A camera head tilts on two short shafts; this one also drives it and shows its angle. All distances run outward from the head's side face.

The head has a 7 mm reamed seat, with an M2.5 set screw 2.4 mm inside the face. The fixed cheek begins at 0.5 mm with a 10 mm bore, where an 8 × 1 O-ring must seal against rain. A bearing of 8 × 12 × 3.5 mm follows from 4.0 mm; its inner ring is 9.4 mm across. A gear with an 8 mm bore sits from 7.8 to 16.0 mm, held by a set screw, and brings up to 0.3 N m.

An angle sensor's board stands at 20.5 mm. It reads a magnet of 4 × 2 mm on the shaft's end, whose face should be 3 mm from the board. The shaft goes in from the sensor's side, after the head is in place. 300 a year.

Going in from outside sets the order of diameters: nothing may exceed the cheek's 10 mm bore. I turn the shaft from stainless 303, with journal, collar and groove in one chucking. The steel is hardly magnetic, so it leaves the magnet's field to the sensor.

- **Spigot:** 6.98 mm, 4.3 mm long, so the set screw lands on it.
- **Collar:** 9.8 mm, with a groove 8.4 mm across and 1.5 mm wide. The O-ring's 1 mm section has 0.8 mm of room there, a squeeze of 20%.
- **Abutment:** the collar's last 0.4 mm is 9 mm across, so that it meets only the bearing's inner ring.
- **Journal:** 7.99 mm, 13.5 mm long, through bearing and gear. It ends at 17.5 mm, which leaves the 3 mm to the board.

The end has a seat of 4.1 × 2 mm, in which the magnet is bonded flush.

CAD program (build123d, mm):

```python
"""Drive trunnion. z runs outward from the spigot's inner end, which lies 4.3 mm inside the head's side face."""

from collections import namedtuple
from build123d import *

Holes = namedtuple("Holes", "name kind d depth way at")  # kind: drill, flat (flat-bottomed), ream, bore (flat-bottomed, H7) or tap
Z = Vector(0, 0, 1)
LEFT, RIGHT = SIDES = (-1, 1)
RISING = (Align.CENTER, Align.CENTER, Align.MIN)
PITCH = {1.6: 0.35, 2: 0.4, 2.5: 0.45, 3: 0.5, 4: 0.7, 8: 0.5, 10: 0.75}
RUN_OUT = 2  # pitches of core hole under a blind thread
LEAD_IN = 0.3
TILT_BEARING = (8, 12, 3.5)
SPIGOT_D = 7
SPIGOT = 4.3
COLLAR = 4
ABUTMENT = (9, 0.4)
TILT_SEAL_D, SEAL_GROOVE_D, SEAL_GROOVE, SEAL_GROOVE_AT = 10, 8.4, 1.5, 1.2
JOURNAL = {LEFT: 3.8, RIGHT: 13.5}
MAGNET_SEAT = (4.1, 2)


def length_of(steps):
    return sum(length for _, length in steps)


def stepped(steps, edge=LEAD_IN):
    """The (radius, z) outline of a stepped shaft, with its outside corners chamfered."""
    points, z, radii = [], 0, [0, *(d / 2 for d, _ in steps), 0]
    for k, (d, length) in enumerate(steps):
        r = d / 2
        points += [(r - edge, z), (r, z + edge)] if r - radii[k] > 1.8 * edge else [(r, z)]
        z += length
        points += [(r, z - edge), (r - edge, z)] if r - radii[k + 2] > 1.8 * edge else [(r, z)]
    return points


def turned(points, bore=0):
    """The section, for revolve, between an outline and a bore."""
    with BuildSketch(Plane.XZ) as section:
        Polygon((bore / 2, points[0][1]), *points, (bore / 2, points[-1][1]), align=None)
    return section.sketch


def drill(*groups):
    """Cuts groups of holes in the open part."""
    for holes in groups:
        with Locations(*[Plane(at, z_dir=holes.way) for at in holes.at]):
            Cylinder(holes.d / 2, holes.depth, align=RISING, mode=Mode.SUBTRACT)
            if holes.kind == "tap":
                pitch = PITCH[holes.d]
                Cylinder((holes.d - pitch) / 2, holes.depth + RUN_OUT * pitch, align=RISING, mode=Mode.SUBTRACT)


def ring(bore, outside, length):
    with BuildPart() as part:
        with BuildSketch():
            Circle(outside / 2)
            if bore:
                Circle(bore / 2, mode=Mode.SUBTRACT)
        extrude(amount=length)
    return part.part


def trunnion_steps(side):
    """Spigot, collar with the seal, the abutment of the bearing's inner ring, and journal."""
    return [(SPIGOT_D - 0.02, SPIGOT), (TILT_SEAL_D - 0.2, COLLAR - ABUTMENT[1]), ABUTMENT, (TILT_BEARING[0] - 0.01, JOURNAL[side])]


def trunnion(side, bore, depth):
    steps = trunnion_steps(side)
    with BuildPart() as part:
        revolve(turned(stepped(steps)), Axis.Z)
        with Locations((0, 0, SPIGOT + SEAL_GROOVE_AT)):
            add(ring(SEAL_GROOVE_D, TILT_SEAL_D, SEAL_GROOVE), mode=Mode.SUBTRACT)
        drill(Holes("bore", "flat", bore, depth, -Z, [(0, 0, length_of(steps))]))
    return part.part


result = trunnion(RIGHT, *MAGNET_SEAT)
```
